A toy quadcopter's rotor and its motor need a common holder that keeps their gears 13.5 mm apart. The datum is the point where the rotor's axis crosses the seam of the aircraft's shells, from whose square it leans inboard by 4.5 degrees. The motor, 8.5 mm in diameter and 20 mm long, stands parallel and inboard with its front face 3.5 mm below the datum and a 4.4 mm pinion on its shaft. A 1.5 mm shaft runs in two flanged bushes, 2.8 mm in diameter and 2 mm long with 0.6 mm flanges, between rotor faces 2.9 mm below and 8.1 mm above the datum. Three 3.1 mm spigots of the lower shell stand 15.8 mm outboard, and 13.4 mm inboard and 8.3 mm to each side. They rise from 5 mm bosses 1.2 mm below the seam, and the upper shell clamps the holder down on these. Lift is 0.55 N, peak rotor torque 12 mN m; the air may be damp. 200,000 a year.

If one mould forms both seats, the gear centres don't depend on assembly. I use nylon, which is tough, and allow for its swelling in damp air.

The bearing tube is 4.6 mm across and 9.3 mm long, so with both flanges 0.25 mm is left at each rotor face. The bushes press into 2.76 mm seats at its ends. The motor's seat is 10.2 mm deep; six ribs, 0.08 mm tight on the diameter, centre the can and leave room between them for adhesive, since a press fit alone would slacken. A hole in the sleeve's floor lets the pinion through.

A 1.2 mm spider lies in the shells' seam, aslant to the tube, and its eyes go round the spigots. The outer eye is an open fork, a straight slot 3.3 mm wide, so that the spacing of the spigots needn't be exact. A round hole, even one cut open to a 2.6 mm mouth, couldn't slide along the 3.1 mm spigot. It would leave about 0.25 mm of play in the spacing, and swelling in damp air, some 0.7% of 29.2 mm, takes 0.2 mm of it. Swelling moves the fork outboard, so its round end is centred 0.3 mm inboard of the spigot, which leaves 0.35 mm between them. Two upright webs, 0.8 mm thick, join tube and sleeve and keep the rotor from leaning sideways.

The part in FreeCAD (millimetres):

```python
"""Carrier. One moulding holds motor and bushes, and so sets the gears' centres; its spider lies in the shells' seam, aslant to them.

The origin is on the rotor's axis, 1.08 mm above the brief's datum; z runs up that axis and x outboard.
POD_SCREWS are measured in the seam from the origin of the pod, the shells' housing for one rotor, 0.56 mm outboard of the datum.
"""

import math
import FreeCAD as App
import Part
from FreeCAD import Vector

WALL = 0.9
DRAFT = 0.7  # on bosses, posts and ribs
LEAD_IN = 0.35  # on bosses, spigots, collars and eyes that must find each other
CANT = 4.5  # each shaft leans inward along its arm
LOWER_BOSS = 5
SPIGOT = 3.1
SLIP = 0.2
POD_SCREWS = [(15.2, 0), (-14, 8.3), (-14, -8.3)]
MODULE = 0.3
PINION_TEETH = 12
WHEEL_TEETH = 78
CENTRES = MODULE * (PINION_TEETH + WHEEL_TEETH) / 2
WHEEL_Z = -8.2
LIFT = 1.1  # of the drive, so that the leaning wheel clears the pod
MOTOR_D = 8.5
MOTOR_Z = -4.6
BUSH = 2.8
BUSH_L = 2
BUSH_SEAT = 2.76
TUBE, TUBE_BOTTOM, TUBE_TOP, SPIDER, SLEEVE, SLEEVE_TOP = 4.6, -3.1, 6.2, 1.2, 10.2, 5.6
WEB, WEB_TOP, WEB_ENDS = 0.8, 3.2, [(0, 1.8), (-11.2, 4)]  # two webs spread from the tube to the sleeve, and keep the rotor from leaning sideways
CRUSH_RIBS, CRUSH = 6, 0.08  # they centre the can, and the adhesive lies between them


def lean(length, angle=DRAFT):
    return length * math.tan(math.radians(angle))


LEANING = App.Placement(Vector(0, 0, WHEEL_Z + LIFT), App.Rotation(Vector(0, 1, 0), -CANT)) * App.Placement(Vector(0, 0, -WHEEL_Z), App.Rotation())  # the drive in its pod
SEAM = LEANING.inverse()  # the shells' seam, seen from the drive


def taper(d, start, end):
    """A round boss, post or well that is d across at start and widens toward end."""
    length = abs(end - start)
    return Part.makeCone(d / 2, d / 2 + lean(length), length, Vector(0, 0, start), Vector(0, 0, end - start))


def rib(width, length, start, end):
    """A rib that is width by length at start and widens toward end."""
    sections = []
    for z, more in ((start, 0), (end, 2 * lean(abs(end - start)))):
        x, y = (width + more) / 2, (length + more) / 2
        sections.append(Part.makePolygon([Vector(-x, -y, z), Vector(x, -y, z), Vector(x, y, z), Vector(-x, y, z), Vector(-x, -y, z)]))
    return Part.makeLoft(sections, True, True)


def bore(d, mouth, end, lead=0.3):
    """A straight bore from its mouth to its end, with a lead-in."""
    base, way = Vector(0, 0, mouth), Vector(0, 0, end - mouth)
    hole = Part.makeCylinder(d / 2, abs(end - mouth), base, way)
    return hole.fuse(Part.makeCone(d / 2 + lead, d / 2, lead, base, way))


def parting(x):
    """The height of the spider's middle at a place along the carrier."""
    middle = SEAM.multVec(Vector(0, 0, -SPIDER / 2))
    return middle.z - lean(x - middle.x, CANT)


def line(a, b):
    return Part.LineSegment(a, b).toShape()


def arc(a, b, c):
    return Part.Arc(a, b, c).toShape()


floor = MOTOR_Z - WALL
(outer, _), (inner, wide), _ = POD_SCREWS

# the spider's outline, in the seam
eye = LOWER_BOSS / 2 + 0.2
hub = TUBE / 2 + SPIDER
arm = 3.4 / 2
gap = (SPIGOT + SLIP) / 2
tip = outer + 1.1  # ends the outer eye short of the pod's wall
root = outer - 0.3  # the outer eye is a fork, with room inboard for swelling
sides = []
for way in (1, -1):
    p = [Vector(x, way * y, 0) for x, y in (
        (root, gap),
        (tip, gap),
        (tip, math.sqrt(eye**2 - (tip - outer)**2)),
        (outer, eye),
        (outer - math.sqrt(eye**2 - arm**2), arm),
        (math.sqrt(hub**2 - arm**2), arm),
        (hub * math.cos(math.radians(60)), hub * math.sin(math.radians(60))),
        (0, hub),
        (inner + eye, hub + (SLEEVE / 2 - hub) * (inner + eye) / inner),
        (inner + eye, wide),
        (inner, wide + eye),
        (inner - eye, wide),
    )]
    sides.append([
        line(p[0], p[1]),
        line(p[1], p[2]),
        arc(p[2], p[3], p[4]),
        line(p[4], p[5]),
        arc(p[5], p[6], p[7]),
        line(p[7], p[8]),
        line(p[8], p[9]),
        arc(p[9], p[10], p[11]),
    ])
back = line(Vector(inner - eye, wide, 0), Vector(inner - eye, -wide, 0))
fork = arc(Vector(root, -gap, 0), Vector(root - gap, 0, 0), Vector(root, gap, 0))
spider = Part.Face(Part.Wire(sides[0] + [back] + sides[1][::-1] + [fork]))
holes = []
for x, y in POD_SCREWS[1:]:
    circle = Part.Circle(Vector(x, y, 0), Vector(0, 0, 1), (SPIGOT + SLIP + lean(SPIDER, CANT)) / 2)
    holes.append(Part.Face(Part.Wire(circle.toShape())))
spider = spider.cut(holes).Faces[0]
spider = spider.transformed((SEAM * App.Placement(Vector(0, 0, -SPIDER / 2), App.Rotation())).toMatrix())
carrier = spider.extrude(Vector(0, 0, SPIDER / 2)).fuse(spider.extrude(Vector(0, 0, -SPIDER / 2))).removeSplitter()

for x, y in POD_SCREWS:
    cone = Part.makeCone((SPIGOT + SLIP) / 2 + LEAD_IN, SPIGOT / 2, LEAD_IN + SLIP / 2)
    carrier = carrier.cut(cone.transformed((SEAM * App.Placement(Vector(x, y, -SPIDER), App.Rotation())).toMatrix()))

bodies = []
for x, d, bottom, top in ((0, TUBE, TUBE_BOTTOM, TUBE_TOP), (-CENTRES, SLEEVE, floor, SLEEVE_TOP)):
    bodies.append(taper(d, top, parting(x)).translated(Vector(x, 0, 0)))
    bodies.append(taper(d + 2 * lean(top + bottom - 2 * parting(x)), bottom, parting(x)).translated(Vector(x, 0, 0)))

near, far = (Vector(x, y, 0) for x, y in WEB_ENDS)
middle, spread = (near + far) * 0.5, math.degrees((near - far).getAngle(Vector(1, 0, 0)))
for way in (1, -1):
    place = App.Placement(Vector(middle.x, way * middle.y, 0), App.Rotation(Vector(0, 0, 1), -way * spread))
    bodies.append(rib((near - far).Length, WEB, WEB_TOP, parting(middle.x)).transformed(place.toMatrix()))

profile = [(1.8, parting(1.8)), (outer - 3, parting(outer - 3)), (outer - 3, parting(outer - 3) + 0.7), (1.8, 1.2)]
points = [Vector(x, -0.4, z) for x, z in profile]
bodies.append(Part.Face(Part.makePolygon(points + points[:1])).extrude(Vector(0, 0.8, 0)))

for body in bodies:
    carrier = carrier.fuse(body)
carrier = carrier.removeSplitter()

carrier = carrier.cut(bore(BUSH_SEAT, TUBE_TOP, TUBE_TOP - BUSH_L - 0.2))
carrier = carrier.cut(bore(BUSH_SEAT, TUBE_BOTTOM, TUBE_BOTTOM + BUSH_L + 0.2))
carrier = carrier.cut(taper(BUSH - 0.6, TUBE_BOTTOM, TUBE_TOP))

seat = taper(MOTOR_D + 0.1, MOTOR_Z, SLEEVE_TOP)
for i in range(CRUSH_RIBS):
    crush_rib = Part.makeCylinder(0.8, SLEEVE_TOP - MOTOR_Z, Vector((MOTOR_D - CRUSH) / 2 + 0.8, 0, MOTOR_Z))
    seat = seat.cut(crush_rib.rotated(Vector(0, 0, 0), Vector(0, 0, 1), i * 360 / CRUSH_RIBS))
seat = seat.fuse(bore(MOTOR_D - 2 * CRUSH, SLEEVE_TOP, SLEEVE_TOP - 1, 0.35))
seat = seat.fuse(Part.makeCylinder(MOTOR_D / 2 - 1.3, -floor, Vector(0, 0, floor)))  # the pinion passes
carrier = carrier.cut(seat.translated(Vector(-CENTRES, 0, 0)))

result = carrier.removeSplitter()
Part.show(result)
```
